Between the seat tube and the down tube of a long bicycle frame runs a brace, which should arch upward in keeping with the frame's other curved tubes. Take as datum the point where its axis meets that of the seat tube, which is 30 mm across and leans back 29 degrees from vertical. The other end meets the down tube's axis 716 mm forward and 33 mm up; that tube is 35 mm across and there runs down and back, 26 degrees from vertical. A 4 mm vent in the down tube opens into the joint. Allow for the whole saddle load, 1,100 N, as a push from end to end. Both neighbours are weldable structural steel, used outdoors. The yearly need is 3,000.

An arch under an end push works mainly in bending, so its rise decides the tube. I use 28 x 1.5 mm S355 tube, with one arc of 1,050 mm radius between two short straights. The middle stands about 54 mm above the line between the ends. The push then gives 1,100 / 125 + 1,100 x 54 / 785 = 84 MPa, well below the 355 MPa yield, so a thin wall is enough.

The radius is 37 diameters, so the tube can be rolled without flattening. Each end is notched with a hole saw of the neighbour's diameter, 30 mm behind and 35 mm in front, for a close TIG weld. The rear end stops 7 mm short of the seat tube's axis, to leave the notch's ears blunt instead of feathered. The notch alone cuts back to at least 5.4 mm from that axis, so a stop of only 4 mm would take nothing off the ears and they would end in thin edges. At 7 mm they are up to 0.7 mm thick at their tips. The down tube's vent serves this tube too, so it needs no hole of its own. It is powder coated with the frame.

The part in OpenSCAD (millimetres):

```openscad
// Brace, with x forward and z up; the origin is the rear end of its centre line, 7 mm along it from the datum.

$fn = 96;

TYRE_R = 375;
WHEELBASE = 1640;
RAKE = 29;
STEERER_AT = -60;
DOWN_D = 35;
DOWN_BEND = 450;
BRACE_D = 28;
BRACE_WALL = 1.5;
BRACE_BEND = 1050;
DOWN_AT = 462;
SEAT_BACK = 68;
BRACE_DROP = 35;
SEAT_D = 30;
BEND_STEPS = 48;
eps = 0.1;

// Points and directions in the centre plane are [x, z].
function slope(angle) = [cos(angle), sin(angle)];
function unit(v) = v / norm(v);
function heading(v) = atan2(v.y, v.x);

FRONT_AXLE = [WHEELBASE, TYRE_R];
STEER_WAY = slope(90 + RAKE);

// Straights joined by an arc; short is how far each end stops before its point, or runs past it if negative.
// Gives the first point, the arc's start and end, and the last point.
function route(points, radius, short = [0, 0]) =
    let (
        knee = points[1],
        back = unit(points[0] - knee),
        on = unit(points[2] - knee),
        setback = radius / tan(acos(back * on) / 2)
    )
    [
        points[0] - back * short[0],
        knee + back * setback,
        knee + on * setback,
        points[2] - on * short[1]
    ];

// Signed angle through which a route bends
function turn(path) =
    let (a = path[1] - path[0], b = path[3] - path[2])
    atan2(cross(a, b), a * b);

// Lengths of the first straight, the arc and the last straight
function lengths(path, radius) = [
    norm(path[1] - path[0]),
    radius * abs(turn(path)) * PI / 180,
    norm(path[3] - path[2])
];

// [point, heading] at distance s along a route
function place(path, radius, s) =
    let (
        arc = lengths(path, radius)[1],
        way = heading(path[1] - path[0]),
        past = s - norm(path[1] - path[0]),
        bend = turn(path) * min(max(past / arc, 0), 1)
    )
    [
        path[1]
            + slope(way) * min(past, 0)
            + slope(way + bend / 2) * 2 * radius * sin(abs(bend) / 2)
            + slope(way + bend) * max(past - arc, 0),
        way + bend
    ];

// Round bar along a route, running past both ends by over
module rod(path, radius, d, over = 0) {
    l = lengths(path, radius);
    stops = [
        -over,
        for (i = [0 : BEND_STEPS]) l[0] + l[1] * i / BEND_STEPS,
        l[0] + l[1] + l[2] + over
    ];
    n = $fn;
    last = len(stops) - 1;

    polyhedron(
        points = [
            for (s = stops)
                let (at = place(path, radius, s), p = at[0], h = at[1])
                for (j = [0 : n - 1])
                    let (u = d / 2 * cos(360 * j / n), v = d / 2 * sin(360 * j / n))
                    [p.x - v * sin(h), u, p.y + v * cos(h)]
        ],
        faces = [
            [for (j = [0 : n - 1]) j],
            for (i = [0 : last - 1], j = [0 : n - 1])
                let (k = (j + 1) % n)
                [i * n + j, (i + 1) * n + j, (i + 1) * n + k, i * n + k],
            [for (j = [n - 1 : -1 : 0]) last * n + j]
        ],
        convexity = 4
    );
}

module notch(at, angle, d) {
    translate([at.x, 0, at.y])
        rotate([0, 90 - angle, 0])
            cylinder(h = 90, d = d, center = true);
}

TOP_REAR = [413, 530];
POINT = [1213, 146];
TOP_SLOPE = 30;
SEAT_AT = TOP_REAR + slope(TOP_SLOPE) * SEAT_BACK;
DOWN_FRONT = FRONT_AXLE + slope(RAKE) * STEERER_AT + STEER_WAY * DOWN_AT;
DOWN_KNEE = [1072, 503];
DOWN_PATH = route([DOWN_FRONT, DOWN_KNEE, POINT], DOWN_BEND, [0, -30]);
DOWN_LENGTH = lengths(DOWN_PATH, DOWN_BEND) * [1, 1, 1];
BRACE_ON = 0.345; // fraction of the down tube's length
BRACE_REAR = SEAT_AT - STEER_WAY * BRACE_DROP;
BRACE_JOINT = place(DOWN_PATH, DOWN_BEND, BRACE_ON * DOWN_LENGTH);
BRACE_FRONT = BRACE_JOINT[0];

path = route([BRACE_REAR, [848, 630], BRACE_FRONT], BRACE_BEND, [7, 0]); // blunts the rear notch's ears
start = path[0];

translate([-start.x, 0, -start.y])
    difference() {
        rod(path, BRACE_BEND, BRACE_D);
        rod(path, BRACE_BEND, BRACE_D - 2 * BRACE_WALL, eps);
        notch(BRACE_REAR, heading(STEER_WAY), SEAT_D);
        notch(BRACE_FRONT, BRACE_JOINT[1], DOWN_D);
    }
```
